In a drone's nose a camera tilts on one motor, and a second motor rolls both. This part joins the two motors. The datum is the point where the axes cross.

- Roll motor: its front face lies 62.7 mm aft, square to the roll axis.
- Tilt motor: its outer face lies 40.4 mm to the right, square to the tilt axis.
- Both take four M2.5 screws on a 19 mm circle.
- Two fixed posts, 5.5 mm across flats, stand 26 mm left of the roll axis, 27 mm above and below it. Their front ends are 60.7 mm aft. The part must meet them just beyond its ±30° of roll.
- It carries an M3 stop post for the tilt, 9.5 mm aft of the tilt axis and 21 mm above.

The camera side weighs 0.45 kg near the datum. Flight gives 4 g, and landing up to 31 g before the rubber dampers behind the roll motor. 150 a year.

Two motor faces at right angles call for an angle bracket, so I laser it from 2.66 mm 5052-H32 aluminium and bend it once, with a 3 mm inside radius. This alloy bends without cracking. Both legs are 28 mm wide, with four 2.9 mm holes for each motor.

A 10 mm wide finger grows from the rear leg to 41 mm left of the roll axis. It overlaps the fixed posts by 2 mm and meets them at about 34°. An ear on the side leg reaches up to 26 mm and carries the tilt post in a 3.2 mm hole.

The rear leg is twisted by the camera's weight 61 mm ahead. At 4 g that is 1.1 N m, about 17 MPa. A full 31 g would bring some 130 MPa, more than the sheet's shear yield of about 110, so the arm relies on the dampers. A drop test must show how much they take.

The model, in build123d:

```python
"""Roll arm. x points aft, y up and z left; the names RIGHT and UP below mean only +y and +z.
The origin lies on the tilt axis, in the side leg's outer face, 43.06 mm right of the datum."""

import math
from build123d import *

GIMBAL_T, GIMBAL_BEND, GIMBAL_WIDE, BRACKET_R, CRADLE_Y, ARM_BACK = 2.66, 3, 28, 10, 24.4, 60
GIMBAL_MOTOR = (35, 16)
GIMBAL_PCD = 19
TILT_POST = (9.5, 21)
STOP_FINGER = 10
ROLL_FINGER = 41
POST_EAR = (20, 26)
STOP_CORNER = 3
CUT = Mode.SUBTRACT
LOW = (Align.CENTER, Align.CENTER, Align.MIN)


def sin(degrees):
    return math.sin(math.radians(degrees))


def cos(degrees):
    return math.cos(math.radians(degrees))


def circle_of(diameter, first=45):
    return [(diameter / 2 * cos(first + 90 * k), diameter / 2 * sin(first + 90 * k)) for k in range(4)]


def facing(x, y, z, way, x_dir=None):
    return Location(Plane((x, y, z), x_dir=x_dir, z_dir=way))


AFT = (1, 0, 0)
AHEAD = (-1, 0, 0)
RIGHT = (0, 1, 0)
UP = (0, 0, 1)


def rod(axis, centres, d, first, last, mode=Mode.ADD):
    """Round bosses or holes along an axis; a centre has the other two coordinates."""
    k = "xyz".index(axis)
    with Locations(*[facing(*c[:k], first, *c[k:], (AFT, RIGHT, UP)[k]) for c in centres]):
        Cylinder(d / 2, last - first, align=LOW, mode=mode)


def window(u0, u1, v0, v1, radius=0, mode=CUT):
    with Locations(((u0 + u1) / 2, (v0 + v1) / 2)):
        RectangleRounded(u1 - u0, v1 - v0, radius, mode=mode) if radius else Rectangle(u1 - u0, v1 - v0, mode=mode)


def holes(centres, d):
    with Locations(*centres):
        Circle(d / 2, mode=CUT)


def angle_bracket(reach, rise):
    """A leg on z = 0 with a motor's axis through the origin; the other leg stands at x = reach, with its motor's axis at z = rise."""
    half = GIMBAL_WIDE / 2
    with BuildPart() as bracket:
        with BuildSketch(Plane.XZ) as side:
            Polygon((-half, 0), (reach + GIMBAL_T, 0), (reach + GIMBAL_T, rise + half), (reach, rise + half), (reach, GIMBAL_T), (-half, GIMBAL_T), align=None)
            fillet([v for v in side.sketch_local.vertices() if abs(v.X - reach) + abs(v.Y - GIMBAL_T) < 0.01], GIMBAL_BEND)
            fillet([v for v in side.sketch_local.vertices() if abs(v.X - reach - GIMBAL_T) + abs(v.Y) < 0.01], GIMBAL_BEND + GIMBAL_T)
        extrude(amount=half, both=True)
        fillet(bracket.edges().filter_by(Axis.Z).group_by(Axis.X)[0] + bracket.edges().filter_by(Axis.X).group_by(Axis.Z)[-1], BRACKET_R)
        rod("z", circle_of(GIMBAL_PCD), 2.9, 0, GIMBAL_T, CUT)
    return bracket.part


ROLL_ARM_SIZE = (ARM_BACK, CRADLE_Y + GIMBAL_MOTOR[1] + GIMBAL_T)
ROLL_TAB = (GIMBAL_PCD / 2, ROLL_FINGER, -STOP_FINGER / 2, STOP_FINGER / 2)
POST_TAB = (TILT_POST[0] - POST_EAR[0] / 2, TILT_POST[0] + POST_EAR[0] / 2, GIMBAL_PCD / 2, POST_EAR[1])

with BuildPart() as arm:
    add(angle_bracket(*ROLL_ARM_SIZE))
    with BuildSketch(Plane((ARM_BACK + GIMBAL_T, 0, ROLL_ARM_SIZE[1]), x_dir=UP, z_dir=AHEAD)):
        window(*ROLL_TAB, STOP_CORNER, Mode.ADD)  # it swings between the two roll posts
    extrude(amount=GIMBAL_T)
    with BuildSketch():
        window(*POST_TAB, STOP_CORNER, Mode.ADD)
        holes([TILT_POST], 3.2)
    extrude(amount=GIMBAL_T)
    rod("x", [(y, ROLL_ARM_SIZE[1] + z) for y, z in circle_of(GIMBAL_PCD)], 2.9, ARM_BACK, ARM_BACK + GIMBAL_T, CUT)

result = arm.part
```
